Over a fan's intake we want a finger guard that doubles as the tray for a foam dust filter. Datum: fan axis, top of the case.

The case has a hole of radius 73 mm and M4 screw holes on a 152 mm square. Below it an inlet ring narrows from radius 72 at z = −1 to 63 at z = −10; the turning rotor's top is at z = −23. The foam is 170 mm square and 5 mm thick and must lie flat. An outer grille snaps over your part by hand: its skirt is 87.8 mm from the axis, its underside at z = 8. In the middle of each side it has a stiff catch, 16 mm wide, that stands 0.8 mm inward between z = 1.8 and 5.2.

With the foam out, a 12 mm finger must not pass, and a hand may lean on the middle with 100 N. Room air, 5 to 40 °C. 2,000 a year.

Rings, spokes, a rim and snap features in one piece call for moulding; ABS is tough and springs enough for the snaps.

The floor is 3 mm thick, with ring gaps of 7 mm between 2 mm ribs. Flat spokes would not carry the hand. Four crossed spokes take 25 N each over 146 mm, or 912 N·mm, and a 2 x 3 mm rib would see 300 MPa. So the spokes get keels below the floor, 9 mm deep out to radius 25 and running out at radius 70. Stress is then at most about 20 MPa along the spoke, and the keels stay clear of inlet ring and rotor.

A rim 5 mm high round a 170.6 mm pocket holds the foam. Countersunk screw holes leave the floor flat.

The grille's catches are stiff, so the rim has to yield: a 60 mm slot behind the middle of each side frees it. It springs back over the catch with a small lip above a recess. The recesses open downward, so the mould needs no slides.

CAD program (build123d, mm):

```python
"""Guard."""

from build123d import *

GRILLE_CORNER = 3
DRAFT = 1
GUARD, GUARD_FLOOR, GUARD_RIB, GUARD_PITCH, GUARD_SCREWS = 174.6, 3, 2, 9, 152
PAD_T = 5
KEEL_H = 9
KEEL_R = 25
CATCH_Z = 5
CATCH_W = 16
CATCH_SPAN = 60
CATCH_LIP = 0.35
INTAKE_R = 73
M4_CLEAR = 4.5
ON, UNDER = (Align.CENTER, Align.CENTER, Align.MIN), (Align.CENTER, Align.CENTER, Align.MAX)


def square(side, corner):
    """A square with chamfered corners."""
    with BuildSketch() as outline:
        Rectangle(side, side)
        chamfer(outline.vertices(), corner)
    return outline.sketch


with BuildPart() as keels:  # the spokes deepen toward the middle, to bear a hand
    with BuildSketch() as spokes:
        with PolarLocations(0, 4, angular_range=180):
            Rectangle(GUARD_RIB, GUARD)
    extrude(amount=-KEEL_H, taper=DRAFT)
    Cone(KEEL_R, INTAKE_R - 3, KEEL_H, align=UNDER, mode=Mode.INTERSECT)
with BuildPart() as guard:
    extrude(square(GUARD, GRILLE_CORNER), GUARD_FLOOR + PAD_T, taper=-DRAFT)
    with BuildSketch(Plane.XY.offset(GUARD_FLOOR)):
        add(square(GUARD - 2 * GUARD_RIB, GRILLE_CORNER - 1))
    extrude(amount=PAD_T, taper=-DRAFT, mode=Mode.SUBTRACT)
    with BuildSketch():
        for r in range(INTAKE_R, GUARD_PITCH + GUARD_RIB, -GUARD_PITCH):
            Circle(r)
            Circle(r - GUARD_PITCH + GUARD_RIB, mode=Mode.SUBTRACT)
        add(spokes.sketch, mode=Mode.SUBTRACT)
        with PolarLocations(GUARD / 2 - 1.5 * GUARD_RIB, 4):  # slots that let the rim spring inward
            SlotOverall(CATCH_SPAN, GUARD_RIB, rotation=90)
    extrude(amount=GUARD_FLOOR, mode=Mode.SUBTRACT)
    add(keels.part)
    with PolarLocations(GUARD / 2, 4):  # lips that take up the grille's play, over recesses for its catches
        Box(2 * CATCH_LIP, CATCH_W + 2, GUARD_FLOOR + PAD_T, align=ON)
        Box(1.2, CATCH_W + 2, CATCH_Z, align=ON, mode=Mode.SUBTRACT)
    with Locations((0, 0, GUARD_FLOOR)), GridLocations(GUARD_SCREWS, GUARD_SCREWS, 2, 2):
        CounterSinkHole(M4_CLEAR / 2, 4.5, counter_sink_angle=90)

result = guard.part
```
